We need the last pinion in a toy robot's drive. It sits on the lower end of an upright 2 mm knurled steel shaft and turns a crown gear on a level axle, two to one.

Measure heights from the axle's axis, which crosses the shaft's. The axle is 2 mm thick. The shaft ends 4.7 mm above its axis. The acetal crown gear has 16 teeth, module 0.7, 20 degrees; they lie at radii of 5.5 to 6.8 from the axle, and 2.4 to 3.8 mm from the shaft's axis, where the gear's web begins. Above, the turret's tube ends at 9.9.

Running torque is 14 mN m, and 54 when the motor stalls. When a child lifts the toy, the turret with its wheels hangs on this pinion. It runs in silicone grease and is pressed on from below. Yearly need: 60,000.

Two to one against 16 teeth gives 8. So few teeth would be undercut, and only a shift of 0.53 would wholly prevent it. I shift the profile by 0.3, run the flanks straight toward the axis below the base circle, and cut the tips back to 7.1 mm across, which leaves about 0.2 mm to the crown gear's web. At stall the tooth force is 54 / 2.8 = 19 N.

Polyamide suits the acetal gear, since unlike plastics wear each other less. The bore is 1.92 mm, tight on the knurl, and 5 mm deep. It ends in a 1 mm floor that stops against the shaft, so the press sets the height by itself.

The teeth are 4 mm wide, from 3.7 to 7.7 above the axle, and cover the crown gear's whole face. Above them a collar, 7.3 mm across and 2 thick, lengthens the grip and gives the hanging turret a flat face, with 0.2 mm of play.

In the mould all teeth stand in one half, and the gate is on the collar, away from the mesh.

The part in OpenSCAD (millimetres):

```openscad
// Drive pinion. z = 0 is its underside, 3.7 mm above the axle's axis; z points up the shaft.

$fn = 96;
eps = 0.01;

KNURL_D = 1.92;
CROWN_MODULE = 0.7;
BACKLASH = 0.12;
PINION_TEETH = 8;
CROWN_SHIFT = 0.3;
PINION_FLOOR = 1;

PRESSURE = 20;

PINION_W = 4;
PINION_COLLAR = 1.2;
width = PINION_W;
collar = PINION_COLLAR + 0.8;
hole = KNURL_D;

function polar(r, degrees) = r * [cos(degrees), sin(degrees)];

// Points along the arc from a through b to c.
function arc(a, b, c, steps = 12) =
    let (
        u = b - a,
        v = c - a,
        centre = a + [v.y * (u * u) - u.y * (v * v), u.x * (v * v) - v.x * (u * u)] / (2 * cross(u, v)),
        p = a - centre,
        q = c - centre,
        start = atan2(p.y, p.x),
        sweep = atan2(cross(p, q), p * q)
    )
    [for (i = [0:steps]) centre + polar(norm(p), start + sweep * i / steps)];

// Half the angle that an involute tooth fills at the radius r.
function tooth_half(teeth, mod, shift, r) =
    let (
        pitch = mod * teeth / 2,
        roll = acos(min(pitch * cos(PRESSURE) / r, 1))
    )
    ((mod * (PI / 2 + 2 * shift * tan(PRESSURE)) - BACKLASH / 2) / (2 * pitch)
        + tan(PRESSURE) - tan(roll)) * 180 / PI - PRESSURE + roll;

// A spur gear with a tooth on +x; small pinions have their tips cut back.
module gear_face(teeth, mod, shift) {
    pitch = mod * teeth / 2;
    root = pitch - mod * (1.35 - shift);
    tip = pitch + mod * (shift + (teeth < 10 ? 0.8 : 1));
    foot = max(pitch * cos(PRESSURE), root);

    function at(k, r, way) = polar(r, 360 * k / teeth + way * tooth_half(teeth, mod, shift, r));

    polygon([
        for (k = [0:teeth - 1]) each concat(
            foot > root ? [at(k, root, -1)] : [],
            arc(at(k, foot, -1), at(k, (foot + tip) / 2, -1), at(k, tip, -1)),
            arc(at(k, tip, 1), at(k, (foot + tip) / 2, 1), at(k, foot, 1)),
            foot > root ? [at(k, root, 1)] : []
        )
    ]);
}

difference() {
    union() {
        linear_extrude(width + eps)
            gear_face(PINION_TEETH, CROWN_MODULE, CROWN_SHIFT);
        translate([0, 0, width])
            cylinder(r = CROWN_MODULE * (PINION_TEETH / 2 + CROWN_SHIFT + 0.9), h = collar);
    }
    rotate_extrude()
        polygon([
            [0, PINION_FLOOR],
            [hole / 2, PINION_FLOOR],
            [hole / 2, width + collar - 0.3],
            [hole / 2 + 0.4, width + collar + 0.1],
            [0, width + collar + 0.1]
        ]);
}
```
